- One of three jaws of a hand-tightened, self-centring lathe chuck, 120° apart. It grips bar of 3 to 35 mm on its inner end and rings of 42 to 110 mm from the inside.
- Datum: chuck axis, and heights z from the chuck's back. The front face is at z 58; nothing may pass z 95.
- Slot: 16 wide at z 54.5 to 58; ribs leave 9 at z 46 to 54.5; below them 16.5 wide, floor z 39. Sliding play about 0.04.
- Drive: a flat spiral, pitch 7, thread 3.2 wide, z 39.5 to 42.55, its flanks' radii 25.7 to 45.9. With the jaw set for a 13 mm bar, the turns cross the slot at 27.9, 34.9 and 41.9 from the axis.
- The other two jaws mesh a third and two thirds of a pitch further out, so a mix-up must be visible.
- Grip 10 kN, overload 13 kN; chips and coolant. 5,000 a year.

A jaw needs hard gripping faces and teeth on a core that withstands tipping. I forge it from 16MnCr5, mill it, case-harden it and grind the guides and gripping faces.

The jaw is 15.96 wide, with 8.54 high side grooves over the ribs and a 7 mm web between. Seven teeth, 3.6 wide, sit midway between the spiral's turns. Their hollow flank has radius 46 and their round flank 25, so they clear every turn's curvature.

The nose is 4 wide with bevels at 120°; the three noses close until their bevels meet, at 2.3 mm across, below the smallest bar. Round risers at radii 24 and 44.5 cover the rings between them. Slanted reliefs at their roots let the wheel run out and the work seat on raised pads. V grooves on nose and risers add bite.

One drilled dot in each guide groove marks this jaw. The top is at z 83.

The part in CadQuery (millimetres):

```python
"""Jaw 1."""

from math import cos, pi, radians, sin, sqrt, tan
import cadquery as cq

BODY_D = 125
BODY_H = 58
HUB_D = 50
FIT = 0.04
JAW_ANGLES = (150, 270, 390)  # jaws 1, 2 and 3, in the order in which the spiral meets them
SLOT_W = 16
RIB_BOTTOM = 46
RIB_TOP = 54.5
DOT_D, DOT_X, DOT_PITCH = 2, 58, 4  # one, two or three dots pair each jaw with its slot
JAW_W, WEB_W, WEB_CORNER, JAW_CHAMFER = SLOT_W - FIT, 7, 1, 0.8
GUIDE_Z, GUIDE_H = (RIB_BOTTOM + RIB_TOP) / 2, RIB_TOP - RIB_BOTTOM + FIT
GUIDE_CHAMFER = 0.3  # clears the corners that the grinding wheel leaves at the ribs' roots
NOSE_X, NOSE_W, NOSE_ANGLE = 6.5, 4, 120
STEPS = ((24, 83), (44.5, 73.4), (62.5, 64.4))  # outer radius and top of each level; the first is rounded down to enter a ring of 38
PADS = ((37.3, 74), (55.8, 65))  # the same for the ground seats in front of the risers
VEE_DEPTH, VEE_ABOVE_PAD = 1.3, 5.2  # grip grooves of the risers; the nose's notches are as deep
NOTCH_TOP, NOTCH_PITCH, NOTCHES = 78, 5.5, 6
RIDGE_PITCH, RIDGE_DEPTH, RIDGES = 0.5, 0.15, 76
RELIEF_W, RELIEF_IN, RELIEF_ANGLE = 2, 0.6, 45  # slanted slot at each riser's root
TOOTH_ROOT, TOOTH_TIP, TOOTH_W, TOOTH_FILLET, JAW_TEETH = 43, 40, 3.6, 0.5, 7
SCROLL_D = 92
PITCH = 7
LEAD = PITCH / (2 * pi)  # how far the spiral's centre of curvature lies beside a jaw's middle


def polar(r, angle):
    return r * cos(radians(angle)), r * sin(radians(angle))


def dots(number):
    """Where the dots of that jaw and its slot lie along x."""
    return [DOT_X - k * DOT_PITCH for k in range(number)]


def spiral_r(angle):
    """Radius of the middle of the scroll's thread."""
    return HUB_D / 2 + PITCH * angle / 360


def jaw_teeth(number):
    """Where the middle of each tooth lies: a third of a pitch further out from jaw to jaw."""
    first = spiral_r(JAW_ANGLES[number - 1]) - 2.5 * PITCH
    return [first + k * PITCH for k in range(JAW_TEETH)]


BEVEL_X = NOSE_X + (JAW_W - NOSE_W) / 2 / tan(radians(NOSE_ANGLE / 2))  # where the nose reaches full width
HOLLOW_R, ROUND_R = SCROLL_D / 2, HUB_D / 2  # tooth flanks: as flat as the outermost turn, as tight as the innermost
JAW_END = STEPS[-1][0]
RISERS = [(radius, pad) for (radius, _), (_, pad) in zip(STEPS, PADS)]
RIDGE_TOP = STEPS[0][1] - JAW_CHAMFER - RIDGE_PITCH / 2


def jaw_plan(outer):
    """Outline of one level: the bevelled nose, flat sides and a round outer end."""
    half = JAW_W / 2
    side_end = sqrt(outer**2 - half**2)
    return (
        cq.Sketch()
        .segment((NOSE_X, -NOSE_W / 2), (BEVEL_X, -half))
        .segment((side_end, -half))
        .arc((outer, 0), (side_end, half))
        .segment((BEVEL_X, half))
        .segment((NOSE_X, NOSE_W / 2))
        .close()
        .assemble()
        .vertices(">X")
        .chamfer(JAW_CHAMFER)
    )


def vee(depth):
    """Section of a 90 degree groove, depth deep toward -x."""
    tip = (-depth, 0)
    return cq.Sketch().polygon([tip, (depth / 2, -1.5 * depth), (depth / 2, 1.5 * depth), tip])


def jaw_blank():
    """All that the three jaws of a set have in common."""
    jaw = cq.Workplane("XY")
    for radius, top in STEPS + PADS:
        level = (
            cq.Workplane("XY", origin=(0, 0, TOOTH_ROOT))
            .placeSketch(jaw_plan(radius))
            .extrude(top - TOOTH_ROOT)
            .edges(">Z")
            .chamfer(JAW_CHAMFER)
        )
        jaw = jaw.union(level)

    # guide grooves, with chamfered edges
    guide = cq.Sketch().rect(JAW_W, GUIDE_H).vertices().fillet(WEB_CORNER)
    guides = cq.Workplane("YZ", origin=(0, 0, GUIDE_Z))
    jaw = jaw.cut(
        guides.pushPoints([(side * (WEB_W + JAW_W) / 2, 0) for side in (1, -1)])
        .placeSketch(guide)
        .extrude(BODY_D)
    )
    jaw = jaw.cut(guides.rarray(JAW_W, GUIDE_H, 2, 2).polygon(4, 2 * GUIDE_CHAMFER).extrude(BODY_D))

    # a grip groove round each riser
    jaw = jaw.cut(
        cq.Workplane("XZ")
        .pushPoints([(x, tread + VEE_ABOVE_PAD) for x, tread in RISERS])
        .placeSketch(vee(VEE_DEPTH))
        .revolve(360, (0, 0), (0, 1))
    )

    # reliefs at the risers' roots, notches across the nose
    relief = (
        cq.Sketch()
        .push([polar(RELIEF_W, RELIEF_ANGLE)])
        .rect(2 * RELIEF_W, RELIEF_W, RELIEF_ANGLE)
    )
    jaw = jaw.cut(
        cq.Workplane("XZ")
        .pushPoints([(x - RELIEF_IN, tread) for x, tread in RISERS])
        .placeSketch(relief)
        .extrude(JAW_W, both=True)
    )
    jaw = jaw.cut(
        cq.Workplane("XZ")
        .pushPoints([(NOSE_X, NOTCH_TOP - k * NOTCH_PITCH) for k in range(NOTCHES)])
        .placeSketch(vee(-VEE_DEPTH))
        .extrude(JAW_W, both=True)
    )

    for side in (1, -1):  # fine ridges across both bevels
        outward = polar(1, side * (90 + NOSE_ANGLE / 2))
        along = polar(1, side * NOSE_ANGLE / 2)
        bevel = cq.Plane((NOSE_X, side * NOSE_W / 2, RIDGE_TOP), (*outward, 0), (*along, 0))
        jaw = jaw.cut(
            cq.Workplane(bevel)
            .pushPoints([(0, -side * k * RIDGE_PITCH) for k in range(RIDGES)])
            .placeSketch(vee(RIDGE_DEPTH))
            .extrude(JAW_W, both=True)
        )
    return jaw


def jaw_tooth():
    """One crescent tooth, with its middle at x = 0 and filleted roots."""
    tooth = (
        cq.Workplane("XY", origin=(0, 0, TOOTH_TIP))
        .rect(PITCH, JAW_W)
        .extrude(TOOTH_ROOT - TOOTH_TIP)
    )
    for radius, side in ((ROUND_R, 1), (HOLLOW_R, -1)):
        flank, far = side * TOOTH_W / 2, side * (TOOTH_W / 2 + PITCH)
        gap = (
            cq.Workplane("XZ", origin=(0, LEAD, 0))
            .moveTo(flank, TOOTH_ROOT - PITCH)
            .lineTo(flank, TOOTH_ROOT - TOOTH_FILLET)
            .tangentArcPoint((side * TOOTH_FILLET, TOOTH_FILLET))
            .lineTo(far, TOOTH_ROOT)
            .lineTo(far, TOOTH_ROOT - PITCH)
            .close()
            .revolve(360, (flank - radius, 0), (flank - radius, 1))
        )
        tooth = tooth.cut(gap)
    return tooth


number = 1

jaw, tooth = jaw_blank(), jaw_tooth()
outline = cq.Workplane("XY").placeSketch(jaw_plan(JAW_END)).extrude(BODY_H)
for x in jaw_teeth(number):
    jaw = jaw.union(tooth.translate((x, 0, 0)).intersect(outline))  # the nose's bevels run on over the first tooth

for x in dots(number):
    for side in (1, -1):
        dot = cq.Solid.makeCone(
            DOT_D / 2, 0, DOT_D / 2, cq.Vector(x, side * WEB_W / 2, GUIDE_Z), cq.Vector(0, -side, 0)
        )
        jaw = jaw.cut(cq.Workplane(obj=dot))

result = jaw
```
